A bevel pinion's 10 mm shank is pressed through two 6800 bearings (10 × 19 × 5 mm) whose facing sides are 12.5 mm apart, and the press force of up to 1.2 kN must pass from the first inner ring to the second, which stands on an anvil, and not through the balls. The inner rings are 12.9 mm across, and a fixed spacer with a 16 mm bore, up to 0.05 mm off the axis, already lies between the outer rings. Design the piece that goes between the inner rings; it must wait near enough to the axis for the shank to find it, then turn with the shaft, and we use 80 a year.

The piece is a sleeve exactly as long as the gap, 12.5 mm, turned from 6061 tube and parted off.

Its ends are 12.8 mm across, so they touch only the inner rings. After the lead-in, each end face has π × (6.4² − 5.6²) = 30 mm². At 1.2 kN that is 40 MPa, well below the alloy's yield of about 240 MPa.

Before the shank arrives nothing holds the sleeve but the spacer round it. Its middle therefore swells to 15.2 mm, which keeps it within 0.45 mm of the axis. The 10.2 mm bore with 0.5 mm lead-ins accepts a shank up to 0.6 mm off. Once on the shaft, the sleeve has only 0.1 mm of side play, so its middle turns clear of the spacer.

CAD program (OpenSCAD, mm):

```openscad
// Pinion sleeve.

$fn = 96;

PINION_BEARING_Y = [30.5, 48];
PINION_SLEEVE = [12.8, 15.2];  // across its ends, which touch the inner rings only, and its middle, by which the spacer centres it for the pinion
SHAFT_D = 10;
BEARING_6800 = [10, 19, 5];
LEAD_IN = 0.5;

end = PINION_SLEEVE[0] / 2;
belly = PINION_SLEEVE[1] / 2;
bore = (SHAFT_D + 0.2) / 2;

// between the inner rings, so that the pinion is pressed in against an anvil, and not through the balls
length = PINION_BEARING_Y[1] - PINION_BEARING_Y[0] - BEARING_6800[2];

// Half the section of the sleeve, as [radius, z]
rotate_extrude()
    polygon([
        [bore + LEAD_IN, 0],
        [end, 0],
        [belly, belly - end],
        [belly, length - belly + end],
        [end, length],
        // The chamfer at each mouth of the bore
        [bore + LEAD_IN, length],
        [bore, length - LEAD_IN],
        [bore, LEAD_IN]
    ]);
```
